Background: on a child's wooden solar car, a single 5 mm beech dowel stands upright under the solar panel. A small plate on top of it gives the panel something to rest on.

Positions are from the dowel's axis.
- The dowel enters from below and ends flush with the plate's top.
- The panel is 100 x 60 mm, weighs 23 g and has a flat back. It is held by a 20 x 20 mm square of double-sided foam tape, centred on the dowel.
- Solder pads on the panel's back begin 18 mm ahead of and behind the axis. Keep 1 mm clear of them.
- A wall hit pushes the panel along the car with 8 N, about 2 mm above the plate.
- A child glues it at a table and shouldn't have to line it up.
- 50,000 a year.

The foam square has a diagonal of 28.3 mm, so a 30 mm disc supports all of it, corners included. Its 15 mm radius stays 3 mm short of the solder pads. A round plate also has no wrong way to turn, which leaves the child nothing to line up.

The 8 N acts close to the plate: about 3.75 mm above its mid-thickness, or 30 N mm. That is a small moment, and 3 mm plywood gives the dowel enough depth for glue. Plywood's crossed plies also keep a thin disc from splitting along one grain line.

The centre hole is 5.1 mm and goes right through. It leaves 0.1 mm for glue and lets the dowel stop on the table, flush with the face that takes the tape.

A laser cuts the hole first and then the outline, while the sheet still holds the piece in place. The dark edge is left as it is.

The part in build123d (millimetres):

```python
"""Disc."""

from build123d import *

DISC_HOLE_D = 5.1
DISC_D = 30
DISC_T = 3

with BuildPart() as disc:
    with BuildSketch():
        Circle(DISC_D / 2)
        Circle(DISC_HOLE_D / 2, mode=Mode.SUBTRACT)
    extrude(amount=DISC_T)

result = disc.part
```
